This piece fixes a flat air cylinder to a round rod of 15.95 mm that carries a glue head. The cylinder is 40 mm wide; its mounting face lies parallel to the rod, 13 mm from the rod's axis. Two M3 screws come through it 16 mm either side of the axis and stand 7 mm out, and it has slip-fit holes for 3 mm dowels at 16 mm to the left and 9 mm up, and 16 mm to the right and 9 mm down, seen from the cylinder towards the rod. An operator may push with 100 N across the rod, parallel to that face, 49 mm from the rod's axis and 151 mm below the screws. Yearly need: 200.

The push twists the joint on the rod with 100 N × 49 mm = 4.9 N m and swings the cylinder on its face with 15 N m.

For the twist, a slit bore 28 mm long is closed by an M5 screw. At 5 N m it pulls about 5 kN, and friction holds 2 × 0.15 × 5 kN × 8 mm = 12 N m. For the swing, two dowels 36.7 mm apart take about 410 N each, so the M3 screws only have to clamp.

The piece is milled from 6061. Only the last 7 mm is 40 mm wide, which gives the M3 screws their full 7 mm of thread; the rest is 28 mm wide, so a 20 mm pinch screw reaches across. Between bore and cylinder 5 mm of metal remains.

The model, in build123d:

```python
"""Rod clamp."""

from collections import namedtuple
from math import hypot, radians, tan
from build123d import *

LEAD = 0.5  # lead-in chamfer
POINT = tan(radians(20))  # height of a 140 degree drill point over its radius
SLIT = 1.5
Thread = namedtuple("Thread", "d pitch core clear")
M3, M4, M5 = Thread(3, 0.5, 2.5, 3.4), Thread(4, 0.7, 3.3, 4.5), Thread(5, 0.8, 4.2, 5.5)
M6 = Thread(6, 1, 5, 6.6)
COUNTERBORE = {M3: (5.8, 3), M4: (7.5, 4), M5: (9.5, 5), M6: (10.5, 6)}  # diameter, depth
DOWEL_D = 3
DOWEL_TIGHT = DOWEL_D - 0.025


def contour(*corners, bore=False):
    """A turned outline from bottom to top as (diameter, z); a third number chamfers that corner."""
    face = 10 if bore else -10
    row = [(corners[0][0] + face, corners[0][1]), *corners, (corners[-1][0] + face, corners[-1][1])]
    points = []
    for before, (d, z, *size), after in zip(row, row[1:], row[2:]):
        for other in (before, after) if size else ():
            part = size[0] / hypot((other[0] - d) / 2, other[1] - z)
            points.append((d + (other[0] - d) * part, z + (other[1] - z) * part))
        points += [] if size else [(d, z)]
    return points


ROD_D = 16
SADDLE_X0, SADDLE_STEP, SADDLE_X1, SADDLE_W, SADDLE_L, SADDLE_PINCH_X = -19, 6, 13, 28, 28, -13  # rod clamp
SLIDE_W = 40
SLIDE_MOUNT_Y = (-16, 16)
SLIDE_DOWELS = [(-16, 9), (16, -9)]


def facing(origin, way):
    """A place whose z axis looks along way."""
    return Location(Plane(origin, z_dir=way))


def half_section(outside, inside=None):
    inside = inside or [(0, outside[0][1]), (0, outside[-1][1])]
    points = list(dict.fromkeys((d / 2, 0, z) for d, z in [*outside, *reversed(inside)]))
    return Face(Wire.make_polygon(points))


def sink(*outline):
    """Takes a turned shape out of the piece at each of the current locations."""
    add(Solid.revolve(half_section(outline), 360, Axis.Z), mode=Mode.SUBTRACT)


def drilled(d, depth, point=False):
    sink((0, -depth - point * POINT * d / 2), (d, -depth), (d, 0))


def reamed(d, depth):
    sink(*contour((d, -depth, LEAD), (d, 0, LEAD), bore=True))


def counterbored(thread, depth):
    d, deep = COUNTERBORE[thread]
    sink((thread.clear, -depth), (thread.clear, -deep), (d, -deep), (d, 0))


def block(x, y, z, mode=Mode.ADD):
    """A box between limits on each axis."""
    add(Solid.make_box(x[1] - x[0], y[1] - y[0], z[1] - z[0], Plane((x[0], y[0], z[0]))), mode=mode)


def about(size):
    return -size / 2, size / 2


with BuildPart() as clamp:
    block((SADDLE_X0, SADDLE_STEP), about(SADDLE_W), about(SADDLE_L))
    block((SADDLE_STEP, SADDLE_X1), about(SLIDE_W), about(SADDLE_L))
    with Locations((0, 0, SADDLE_L / 2)):
        reamed(ROD_D, SADDLE_L)
    block((SADDLE_X0, 0), about(SLIT), about(SADDLE_L), Mode.SUBTRACT)
    with Locations(facing((SADDLE_PINCH_X, -SADDLE_W / 2, 0), (0, -1, 0))):
        counterbored(M5, SADDLE_W / 2)
        drilled(M5.d, SADDLE_W)
    with Locations(*[facing((SADDLE_X1, y, 0), (1, 0, 0)) for y in SLIDE_MOUNT_Y]):
        drilled(M3.d, SADDLE_X1 - SADDLE_STEP)
    with Locations(*[facing((SADDLE_X1, y, z), (1, 0, 0)) for y, z in SLIDE_DOWELS]):
        drilled(DOWEL_TIGHT, SADDLE_X1 - SADDLE_STEP)

result = clamp.part
```
